We need the main axle of a hand-powered tube bender. It joins two frame bars and carries a toothed wheel and two drive arms between them. Heights start at the lower bar's underside.

- Lower bar: 0 to 25 mm, with a 38 mm bore.
- Arms and wheel turn on lined bushes of 38 mm bore, at 28 to 40, 45 to 57 and 62.6 to 74.6 mm. They run dry.
- Upper bar: 78.6 to 103.6 mm. It can be bored or threaded to suit. A die stands on its top, so nothing may project there.
- Securing the axle must not take up the running play of wheel and arms.
- A 25.2 mm tool pin drops in from above and passes right through.
- Loads on the largest tube: up to 19 kN from the wheel, and about 30 kN from the pin at the upper bar.
- The axle goes in from below and guides the stack during assembly. Under the lower bar there is room to 34 mm from the axis.
- 500 a year.

A hollow bolt does all of this in one piece. It enters from below, lines up the stack and screws into the upper bar.

The journal is 78.6 mm long and ends in a shoulder that seats under the upper bar. Tightening loads that shoulder and leaves wheel and arms free. The journal is ground to 37.95 mm for the lined bushes, and a slim chamfer at its top leads it into them.

The thread has to fit between the 25.4 mm bore and the journal. M33 x 1.5 does, and leaves a shoulder about 2 mm wide. It stops 1 mm below the bar's top, clear of the die. The relief under the thread has a wall of only 2.65 mm, so I use heat-treated 42CrMo4.

At mid-span the wheel bends the journal with 19 x 53.6 / 4 = 255 N m, or 59 N/mm².

It is turned from hexagon bar, so the 41 mm head needs no milling.

CAD program (CadQuery, mm):

```python
"""Centre sleeve. A hollow bolt. Its shoulder seats under the upper base bar, so wheel and rockers stay free."""

import math

import cadquery as cq

BAR = 25
PLATE = 12
CLOSE_FIT = 0.05
EDGE = 0.5
M33 = 33
PITCH = {M33: 1.5}
WHEEL_RING = 5
THIN_RING = 3
WHEEL_PLAY, HUB_PLAY = 0.6, 1  # end play; over thick plate the upper rings are faced to suit
Z_LOWER_BAR = 803
Z_LOWER_ROCKER = Z_LOWER_BAR + BAR + THIN_RING
Z_WHEEL = Z_LOWER_ROCKER + PLATE + WHEEL_RING
Z_TABLE = Z_WHEEL + PLATE
Z_UPPER_ROCKER = Z_TABLE + WHEEL_RING + WHEEL_PLAY
Z_UPPER_BAR = Z_UPPER_ROCKER + PLATE + THIN_RING + HUB_PLAY
CENTRE_D = 25.4
SLEEVE_AF, SLEEVE_HEAD = 41, 23
SLEEVE_D, SLEEVE_RELIEF, LEAD_IN = 38, (30.7, 4), 1.5
JOURNAL_D = SLEEVE_D - CLOSE_FIT


def turned(corners):
    """A half section (radius, z) revolved about z."""
    return cq.Workplane("XZ").polyline(corners).close().revolve(360, (0, 0, 0), (0, 1, 0))


def hexagon(across, height):
    """A hexagon with its lower corners chamfered at 30 degrees."""
    r, fall = across / 2, 0.058 * across
    envelope = turned([(0, 0), (0.98 * r, 0), (1.18 * r, fall), (1.18 * r, height), (0, height)])
    return cq.Workplane("XY").polygon(6, across / math.cos(math.pi / 6)).extrude(height).intersect(envelope)


journal, (relief_d, relief_w) = Z_UPPER_BAR - Z_LOWER_BAR, SLEEVE_RELIEF
top = journal + BAR - 1
shank = turned([
    (0, 0),
    (JOURNAL_D / 2, 0),
    (JOURNAL_D / 2, journal - LEAD_IN),
    (JOURNAL_D / 2 - EDGE, journal),
    (relief_d / 2, journal),
    (relief_d / 2, journal + relief_w),
    (M33 / 2, journal + relief_w),
    (M33 / 2, top - PITCH[M33]),
    (M33 / 2 - PITCH[M33], top),
    (0, top),
])

result = (
    hexagon(SLEEVE_AF, SLEEVE_HEAD)
    .translate((0, 0, -SLEEVE_HEAD))
    .union(shank)
    .faces(">Z")
    .workplane(origin=(0, 0, 0))
    .hole(CENTRE_D)
)
```
